Two small gears drive the spray sleeve of a fire monitor. They sit on the back of a mounting plate and need a cover that keeps out spray. 300 a year.

Datum: plate's rear face z = 0, x upward from the jet's axis; we are on the −z side.
- Plate: 66 × 48, corners 5, centred on x = 87.
- Gears: tip radius 15, centred at x = 73 and x = 101, y = 0. The longest shaft ends at z = −15.
- Foam gasket on the plate, 1.5 thick, to be squeezed to 1. It follows a slot round both gear centres, radius 16.5 inside and 19 outside.
- M3 screws come through the plate at x = 87 ± 26, y = ±19.5.
- The motor's cable, 4 mm thick, enters from behind through our cover and goes on through a 5 mm hole in the plate at (87.5, 14). It must not touch the gears.
- A bracket behind the plate reaches up to x = 52.

A cable has to cross the gear room without meeting a gear. That needs a tunnel inside the cover, which printing in PA12 gives without cores or tools. 

The outside follows the plate and is 19 mm deep. The cavity is the gasket's slot shape: radius 16.5 leaves 1.5 mm round the gears, and its floor at z = −16.5 leaves 1.5 mm beyond the shaft. The solid corners outside the slot hold threaded inserts for the four M3 screws.

Small pads, 1 mm high, stand at the screws. They seat on the plate when the foam is squeezed from 1.5 to 1 mm, so tightening can't crush it.

The tunnel is 7.4 mm across with a 5 mm bore, and passes the nearer gear's teeth with 0.7 mm to spare. At its outer end a pocket takes the lip of a sealing grommet. The back also has a shallow round boss at x = 66.

The part in build123d (millimetres):

```python
"""Gear cover."""

from build123d import *

def four(x, y):
    return [(i * x, j * y) for i, j in ((1, 1), (-1, 1), (-1, -1), (1, -1))]


def from_above(points, z):
    return [Pos(x, y, z) for x, y in points]


def from_below(points, z):
    return [Pos(x, y, z) * Rot(180, 0, 0) for x, y in points]


SCREW_UP = 73
GEAR_TEETH = 28
GEAR_MODULE = 1
MOTOR_UP = SCREW_UP + GEAR_TEETH * GEAR_MODULE
CASE_MID, CASE_SIZE, CASE_CORNER, CASE_R, CASE_WALL = (SCREW_UP + MOTOR_UP) / 2, (66, 48), 5, 19, 2.5
CASE_BOLTS = [(CASE_MID + x, y) for x, y in four(26, 19.5)]
WIRE_AT, WIRE_HOLE, WIRE_TUNNEL, GROMMET_ROOM, LEAD_HOLE = (87.5, 14), 5, 7.4, (11.5, 2), 7  # a tunnel takes the motor's lead past the gears
COVER_DEEP = 19
COVER_BOSS_UP = 66
COVER_BOSS = (9, 3)
CASE_PAD = (7, 1)
TOP_DOWN, BOTTOM_UP = (Align.CENTER, Align.CENTER, Align.MAX), (Align.CENTER, Align.CENTER, Align.MIN)


def holes(places, d, depth):
    with Locations(*places):
        Cylinder(d / 2, depth, align=TOP_DOWN, mode=Mode.SUBTRACT)


def case_section(inset, z=0):
    with BuildSketch(Plane.XY.offset(z)) as sketch:
        with Locations((CASE_MID, 0)):
            SlotCenterToCenter(MOTOR_UP - SCREW_UP, 2 * (CASE_R - inset))
    return sketch.sketch


floor = CASE_WALL - COVER_DEEP
with BuildPart() as part:
    with BuildSketch(Plane.XY.offset(-COVER_DEEP)):
        with Locations((CASE_MID, 0)):
            RectangleRounded(*CASE_SIZE, CASE_CORNER)
    extrude(amount=COVER_DEEP - CASE_PAD[1])
    fillet(part.faces().sort_by(Axis.Z)[0].edges(), 3)
    with Locations(*CASE_BOLTS):
        Cylinder(CASE_PAD[0] / 2, CASE_PAD[1], align=TOP_DOWN)
    with Locations((COVER_BOSS_UP, 0, -COVER_DEEP)):
        Cylinder(*COVER_BOSS, align=TOP_DOWN)
    extrude(case_section(CASE_WALL), floor, mode=Mode.SUBTRACT)
    holes([Pos(COVER_BOSS_UP, 0, 0)], 2 * (COVER_BOSS[0] - CASE_WALL), COVER_BOSS[1] - floor)
    with Locations((*WIRE_AT, floor)):
        Cylinder(WIRE_TUNNEL / 2, -floor - CASE_PAD[1], align=BOTTOM_UP)
        Cylinder(GROMMET_ROOM[0] / 2 + CASE_WALL, GROMMET_ROOM[1] + CASE_WALL, align=BOTTOM_UP)
    holes(from_below([WIRE_AT], floor), *GROMMET_ROOM)
    holes(from_below([WIRE_AT], floor), WIRE_HOLE, COVER_DEEP)
    holes(from_above([WIRE_AT], floor), LEAD_HOLE, CASE_WALL)
    holes(from_above(CASE_BOLTS, 0), 4, 8)  # for heat-set inserts

result = part.part
```
